Behind the laser scanner of our robot you can look straight into the wiring. Please close that view with an upright panel; two a year.

It stands between a deck and a shelf, 104 mm apart. Both plates are 3.04 thick and have slots of 20.25 x 3.25 at x = ±65, centred on y = -94.5 (x from the middle, front at -y). The scanner's holder ends at y = -97.5, and a lift housing begins at y = -91. At the sides there are 8 mm posts centred on x = ±124, y = -90.

Cables must pass with their plugs fitted: the scanner's two at x = ±24, 22 above the deck, and two thin sensor leads at x = ±90, 96 above the deck. The panel goes in from above before the shelf is put on. It carries no load, stays dry, and is seen through the scanner's opening.

The panel carries nothing and has about 6.5 mm of depth to stand in, so a flat sheet held by the two plates is enough. I laser-cut it from 3 mm plywood, which is light, stiff, and decent to look at through the opening.

It is 238 wide, which ends just short of the posts, and 103.9 high, so the shelf rests on the posts and not on the wood. Four tabs, 20 wide, run 3 beyond the edges into the slots, two above and two below. They hold it without a screw, and end flush with the outer faces of the plates.

The scanner's leads get two notches from the lower edge, 14 wide and 29 high, because they cross 22 above the deck. The sensor leads get notches 14 wide and 14 deep in the upper edge. All four are open at the edge, so a lead with its plug on can be laid in and doesn't have to be threaded.

CAD program (OpenSCAD, mm):

```openscad
// Partition, drawn lying flat: x from the middle, y up from the deck's top, z through the sheet. Its tabs stand in slots of deck and shelf. Its notches pass the leads of the scanner and of the two floor sensors.

$fn = 96;

THICK = 3.04;
BASE_H = 90;
LOOK_X = 90;
DECK_TOP = BASE_H + THICK;
POST_L = 104;
PARTITION_W = 238;
PARTITION_T = 3;
PARTITION_TAB_X = 65;
PARTITION_TAB_W = 20;
PARTITION_WAY = 14;
SCANNER_LEAD_X = 24;
SCANNER_LEAD_Z = 115;
SIDES = [1, -1];

high = POST_L - 0.1;

module rounded_rectangle(w, h, r) {
    offset(r = r)
        square([w - 2 * r, h - 2 * r], center = true);
}

// Upright slot, its length taken between the centres of its ends
module slot(length, width) {
    hull()
        for (side = SIDES)
            translate([0, side * length / 2])
                circle(d = width);
}

linear_extrude(height = PARTITION_T)
    difference() {
        union() {
            translate([0, high / 2])
                rounded_rectangle(PARTITION_W, high, 3);
            for (side = SIDES)
                translate([side * PARTITION_TAB_X, high / 2])
                    rounded_rectangle(PARTITION_TAB_W, high + 2 * PARTITION_T, 1);
        }
        for (side = SIDES) {
            translate([side * SCANNER_LEAD_X, 0])
                slot(2 * (SCANNER_LEAD_Z - DECK_TOP), PARTITION_WAY);
            translate([side * LOOK_X, high])
                slot(PARTITION_WAY, PARTITION_WAY);
        }
    }
```
